Flat top member of a robot body, 200 a year. Coordinates: x rearward from the hip axis, y from the centre line.

It lies on two bars, 16 mm wide and 125 mm long across the body, with M5 threads at (±33, ±30). From above, the payload needs M5 threads at x 0, ±60 and y 0, ±48. The lid needs M4 at (-228, ±62), (-135, ±116), (135, ±119) and (250, ±72), and the battery housing M4 at (170, 0) and (204, 0). The housing hangs through as two boxes, 96 by 49 mm, at (187, ±62).

Stay inside the shells: (-263, ±81), (-154, ±125), (203, ±127), (238, ±108), (263, ±96), with the corners at x -154 and 203 rounded to 37 mm. Their end walls cross at x ±70 to ±73, beyond y ±62. Leave access to circuit boards around x -115 and a way for wires below switches at (123, ±62).

Loads: 800 N over the payload points; batteries and housing 20 N, tripled on bumps.

One flat sheet can join all these points, so I laser-cut it from 3 mm aluminium and drill the screw holes in a jig. The sheet is too thin for good threads. Clinch nuts give them instead, and 5052-H32 is soft enough to press them into.

The outline follows the shells about 1 mm inside them, with its corners rounded to 4 mm. At the shells' rounded corners that radius would leave only 0.2 mm in front, and at (203, ±126) the sheet's lower edge would run 0.05 mm into the shell. So the outline's corners at (-154, ±124.5) and (203, ±126) are rounded to 36 mm, which leaves 0.7 mm. Notches, 12 mm wide at their bottom between x ±66 and ±78, let the shells' end walls through and leave a neck 116 mm wide. The batteries bend the sheet most in the two 33 mm strips beside the rear window: 60 N x 77 mm over 100 mm³ is 46 MPa, well within the alloy. The payload points lie within 25 mm of the bars, so the 800 N bends it little.

Two openings of 97 by 50 mm pass the battery boxes with 0.5 mm all round. A six-sided window in front gives access to the boards, and one behind passes the switches' wires. Their corners are rounded to 6 mm.

The part in FreeCAD (millimetres):

```python
"""Top frame."""

import math
import FreeCAD as App
import Part
from FreeCAD import Vector

FINE_DRAFT = 0.6
CLEAR = {2.5: 2.9, 3: 3.4, 4: 4.5, 5: 5.5, 6: 6.6}


def grid(xs, ys):
    return [(x, y) for x in xs for y in ys]


def both(v):
    return (-v, v)


BELLY = -70
SEAM = 88
LID_SCREWS = [(x, s * y) for x, y in ((-228, 62), (-135, 116), (135, 119), (250, 72)) for s in both(1)]
PAYLOAD_HOLES = grid((-60, 0, 60), (-48, 0, 48))  # M5
HATCHES = grid([187], both(62))
BAR = 16
FRAME_T = 3
FRAME_Z = SEAM - FRAME_T
BARS = grid(both(62), [BELLY + BAR / 2]) + grid(both(33), [FRAME_Z - BAR / 2])  # x, z
BAR_SCREW_Y = 30
FRAME_EDGE = [(-262, 80.5), (-154, 124.5), (-122, 125), (-78, 58), (-66, 58), (-66, 86), (66, 86), (66, 58), (78, 58), (122, 126), (203, 126),
              (238, 107), (262, 95.5)]  # backs the shells' rims
BLEND_X, BLEND_R = (-154, 203), 36  # the outline's corners inside the shells' rounded ones
FRAME_WINDOWS = [[(-214, -54), (-136, -98), (-86, -40), (-86, 40), (-136, 98), (-214, 54)],
                 [(88, -30), (110, -74), (133, -74), (133, 74), (110, 74), (88, 30)]]
PACK, PACK_Z, PACK_PLAY, WELL_WALL = (88, 41, 140), -26, 0.3, 2.5
WELL_LEAN = (SEAM + WELL_WALL - PACK_Z) * math.tan(math.radians(FINE_DRAFT))
WELL_FEET = grid((170, 204), [0])
FRAME_HOLES = [(grid([x for x, _ in BARS[2:]], both(BAR_SCREW_Y)), CLEAR[5]),
               (LID_SCREWS + WELL_FEET, 5.4), (PAYLOAD_HOLES, 6.4)]  # M4 and M5 clinch nuts


def outline(points, radii):
    """A polygon's face, with one corner radius for each point."""
    corners = []
    for i, (x, y) in enumerate(points):
        p = Vector(x, y, 0)
        a = (Vector(*points[i - 1], 0) - p).normalize()
        b = (Vector(*points[(i + 1) % len(points)], 0) - p).normalize()
        half = a.getAngle(b) / 2
        r = radii[i]
        t = r / math.tan(half)
        middle = p + (a + b).normalize() * (r / math.sin(half) - r)
        corners.append((p + a * t, middle, p + b * t))
    edges = []
    for i, (start, middle, end) in enumerate(corners):
        edges.append(Part.Arc(start, middle, end).toShape())
        edges.append(Part.LineSegment(end, corners[(i + 1) % len(corners)][0]).toShape())
    return Part.Face(Part.Wire(edges))


def pads(length, width, at, r):
    x, y = length / 2, width / 2
    return [outline([(u - x, v - y), (u + x, v - y), (u + x, v + y), (u - x, v + y)], [r] * 4) for u, v in at]


def drill(groups):
    return [Part.makeCylinder(d / 2, FRAME_T, Vector(x, y, 0)) for at, d in groups for x, y in at]


def whole(half):
    """A half outline, given from front to rear, and its mirror image."""
    return [(x, -y) for x, y in half] + half[::-1]


def well_outline(more):
    return pads(PACK[0] + 2 * more, PACK[1] + 2 * more, HATCHES, 3 + more)


def frame_outline():
    """The sheet's outline, with a larger radius where the shells are rounded."""
    points = whole(FRAME_EDGE)
    return outline(points, [BLEND_R if x in BLEND_X else 4 for x, _ in points])


up = Vector(0, 0, FRAME_T)
openings = [outline(w, [6] * len(w)) for w in FRAME_WINDOWS] + well_outline(PACK_PLAY + WELL_LEAN + WELL_WALL + 0.5)
sheet = frame_outline().extrude(up)

result = sheet.cut([f.extrude(up) for f in openings] + drill(FRAME_HOLES))
Part.show(result)
```
